This is the chassis floor of a 58 kg (laden) delivery robot. Datum: robot's middle; x forward, z up from the underside. Millimetres.

- Side plates at y ±172: M6 at x ±92, z 19 and 63; M16 studs at x ±52.3, z 46.9. A kerb strike puts 224 N m into one stud.
- Body and its gasket on top, z 84: six M6, driven from above, at x −230, −20, 190, y ±154.
- End walls and cross ties close it at x −312 and 258.
- M4 from below at (±155, ±135), (±215, ±135), (3 and 87, ±42), (2 and 58, 108), (−60 and −16, −125), (35, −138 and −96), (140, 30 and 86), (140, −73 and −31), (−43, 36 and 64), (−182 and −77, ±89).
- Sockets of 20 at (±118, ±130).
- Fuse opening 58 × 152 at x 205; cover screws M5 at (183 and 227, ±91).
- The floor cools a 30 W computer; leaked water must drain.
- 40 a year.

The tray must join suspension, body and electronics, and carry heat away. One folded sheet does all three without tooling, so I laser-cut it from 3 mm 5052-H32, which bends at an inside radius of 3 mm.

The section is a channel 344 wide and 84 high. Its sides give the pivot plates a flat seat, with 17.5 mm holes for the M16 studs. The top edges turn inward as 30 mm lips. These carry the body's gasket and six pressed-in M6 nuts, so the bolts go in from above with nobody holding a nut. Between the lips 284 mm stays open for fitting the electronics.

The floor is one piece under the computer. Its M4 holes are plain, since the threads are in what stands on it. The fuse opening has 8 mm corners, and pressed-in M5 nuts beside it take the cover's screws. Two 8 mm holes near opposite corners let water out. Surface tension can hold up 9.8 mm of water over a 3 mm hole, which would leave nearly 7 mm on the 3 mm floor; over an 8 mm hole it holds 3.7 mm, which leaves under 1 mm. These holes don't empty the fuse opening: its cover lies on a gasket 2 mm below the floor, so over a closed cover up to 44 ml would stand there, 5 mm deep. The cover needs an 8 mm hole in its middle before it is made; the model doesn't have that hole yet, so I ask the cover's designer for it. The cover is 4 mm thick, more than the 3.7 mm that such a hole holds, so the opening will then run empty.

The part in FreeCAD (millimetres):

```python
"""Tray."""

import math
import FreeCAD as App
import Part
from FreeCAD import Vector

WHEELBASE = 440
TYRE_D = 320
CORNERS = {"rear right": (-1, -1), "rear left": (-1, 1), "front right": (1, -1), "front left": (1, 1)}
SIDES = (-1, 1)
CLEAR = {3: 3.4, 4: 4.5, 5: 5.5, 6: 6.6, 8: 9, 10: 11, 16: 17.5}
CLINCH_HOLE = {3: 4.2, 4: 5.4, 5: 6.4, 6: 8.7}
TRAY_Z, TRAY_REAR, TRAY_FRONT, TRAY_W, TRAY_H, TRAY_T = 222, -312, 258, 344, 84, 3
TRAY_LIP = 30
BODY_BOLTS = [(x, side * 154) for x in (-230, -20, 190) for side in SIDES]
BATTERY_L = 260
CRADLE_X = TRAY_REAR + BATTERY_L
BATTERY_PLUG_Y = 50
DOCK_L = 16
CRADLE_SCREWS = [(x, side * 89) for x in (-130, -25) for side in SIDES]
HATCH_X = 205
HATCH = (58, 152)
HATCH_SCREWS = [(sx * 22, sy * 91) for sx, sy in CORNERS.values()]
WEEP_D, WEEP_HOLES = 8, [(-295, 120), (245, -120)]  # in a smaller hole, surface tension holds the water up
DRIVE_SOCKETS = [(sx * 118, sy * 130) for sx, sy in CORNERS.values()]
SOCKET_D = 20
TRAY_UNITS = {
    "Motor controller": (80, 50, 22, [(sx * 185, sy * 135) for sx, sy in CORNERS.values()], [(-30, 0), (30, 0)]),
    "Computer": (110, 110, 56, [(45, 0)], [(-42, -42), (42, -42), (42, 42), (-42, 42)]),
    "Converter 12 V": (74, 74, 32, [(30, 108)], [(-28, 0), (28, 0)]),
    "Converter 5 V": (60, 44, 20, [(-38, -125)], [(-22, 0), (22, 0)]),
    "Contactor": (44, 56, 36, [(35, -117)], [(0, -21), (0, 21)]),
    "Bus block": (40, 72, 24, [(140, 58)], [(0, -28), (0, 28)]),
    "Fuse holder": (40, 56, 24, [(140, -52)], [(0, -21), (0, 21)]),
    "Battery dock": (DOCK_L, 44, 35, [(CRADLE_X + 1 + DOCK_L / 2, BATTERY_PLUG_Y)], [(0, -14), (0, 14)]),
}
ARM_L = 200
ARM_DROP = 33
PIVOT_X = WHEELBASE / 2 - ARM_L * math.cos(math.radians(ARM_DROP))
PIVOT_Z = TYRE_D / 2 + ARM_L * math.sin(math.radians(ARM_DROP))
STEM_D = 16
PLATE_SCREWS = [(side * 92, z) for side in SIDES for z in (19, 63)]


def rounded_box(length, width, height, corner, radius, axis):
    """A box with its four edges along the axis rounded."""
    box = Part.makeBox(length, width, height, corner)
    return box.makeFillet(radius, [e for e in box.Edges if abs(e.Curve.Direction.dot(axis)) > 0.9])


def holes(d, at, top):
    """Cutters for holes down through one thickness of sheet."""
    return [Part.makeCylinder(d / 2, TRAY_T, Vector(x, y, top - TRAY_T)) for x, y in at]


def side_holes(d, at):
    """Cutters for holes through both side walls."""
    return [Part.makeCylinder(d / 2, TRAY_W + 2, Vector(x, -TRAY_W / 2 - 1, z), Vector(0, 1, 0)) for x, z in at]


def tray_unit_feet():
    return [(x + dx, y + dy) for *_, places, feet in TRAY_UNITS.values() for x, y in places for dx, dy in feet]


# The bent sheet; each bend's inside radius is one thickness.
length = TRAY_FRONT - TRAY_REAR
y = TRAY_W / 2
outside = rounded_box(length, TRAY_W, TRAY_H, Vector(TRAY_REAR, -y, 0), 2 * TRAY_T, Vector(1, 0, 0))
inside = rounded_box(length, TRAY_W - 2 * TRAY_T, TRAY_H - 2 * TRAY_T,
                     Vector(TRAY_REAR, TRAY_T - y, TRAY_T), TRAY_T, Vector(1, 0, 0))
opening = Part.makeBox(length, TRAY_W - 2 * TRAY_LIP, 2 * TRAY_T,
                       Vector(TRAY_REAR, TRAY_LIP - y, TRAY_H - 2 * TRAY_T))
tray = outside.cut(inside).cut(opening)

cutters = holes(CLINCH_HOLE[6], BODY_BOLTS, TRAY_H)
cutters += side_holes(CLEAR[6], PLATE_SCREWS)
cutters += side_holes(CLEAR[STEM_D], [(side * PIVOT_X, PIVOT_Z - TRAY_Z) for side in SIDES])
cutters += holes(CLEAR[4], tray_unit_feet() + [(CRADLE_X + x, y) for x, y in CRADLE_SCREWS], TRAY_T)
cutters += holes(SOCKET_D + 0.3, DRIVE_SOCKETS, TRAY_T)
cutters.append(rounded_box(HATCH[0], HATCH[1], TRAY_T,
                           Vector(HATCH_X - HATCH[0] / 2, -HATCH[1] / 2, 0), 8, Vector(0, 0, 1)))
cutters += holes(CLINCH_HOLE[5], [(HATCH_X + x, y) for x, y in HATCH_SCREWS], TRAY_T)
cutters += holes(WEEP_D, WEEP_HOLES, TRAY_T)

result = tray.cut(cutters).removeSplitter()
Part.show(result)
```
